The brake pedal of this motorcycle kit turns about the same axis as the footrest. I need the piece between them that lets the footrest be bolted up tight while the pedal stays free.

From the plate's outer face outwards come a thrust washer (1 ± 0.1 mm, 35 mm outside), the pedal hub (16 ± 0.05 mm) and the flange of its bush (1.5 mm, +0/−0.2, 35 mm across). The bush bore is 25 mm. The footrest's end face, 25 mm across, must sit 21 mm from the plate. An M10 bolt through everything pulls with 25 kN.

The footrest puts 72 N m on the joint. The pedal must never be clamped; we would like no more than 0.3 mm end float. Rain and salt. 400 a year.

The pedal parts add up to 18.5 mm. I make the journal 18.7 mm, held to ±0.02 mm, and follow it with a 35 mm flange, 2.3 mm thick, that retains the bush flange. The tight bolt then loads only this piece.

At the tolerance limits the float is 0.03 to 0.57 mm. The upper end misses the 0.3 mm wish, because the bought washer and bush flange alone scatter by 0.4 mm. A shorter journal would risk clamping the pedal, which is worse.

The material is stainless 303, turned and passivated: a running surface without plating keeps its size. But the sulphur that makes 303 easy to turn also lets salt pit it, and a pitted journal wears the bush. Before the sleeve is made, the material must change to 316L, also passivated; its proof stress of 200 MPa is ample here. The journal is 24.96 mm across for the 25 mm bush, the bore 10.5 mm. Bending stress is 72 N m / 1,480 mm³, about 49 MPa. The ends have 0.5 mm chamfers, so the faces stay broad under the footrest's moment.

The part in CadQuery (millimetres):

```python
"""Brake sleeve."""

import cadquery as cq

CLEAR = {6: 6.6, 8: 8.5, 10: 10.5}  # clearance holes
EDGE = 0.5  # chamfer of turned ends
COLLAR_L = 21
BUSH_BORE = 25
BUSH_FLANGE_D = 35
BUSH_FLANGE = 1.5
HUB_T = 16
FLOAT = 0.2
THRUST = (25.5, BUSH_FLANGE_D, 1)  # PTFE, between plate and hub
SLEEVE_D, SLEEVE_JOURNAL = BUSH_BORE - 0.04, THRUST[2] + HUB_T + BUSH_FLANGE + FLOAT

sleeve = (
    cq.Workplane("XY")
    .circle(SLEEVE_D / 2)
    .extrude(SLEEVE_JOURNAL)
    .faces(">Z")
    .workplane()
    .circle(BUSH_FLANGE_D / 2)
    .extrude(COLLAR_L - SLEEVE_JOURNAL)
    .faces("<Z or >Z")
    .edges()
    .chamfer(EDGE)
    .faces(">Z")
    .workplane()
    .hole(CLEAR[10])
)

result = sleeve
```
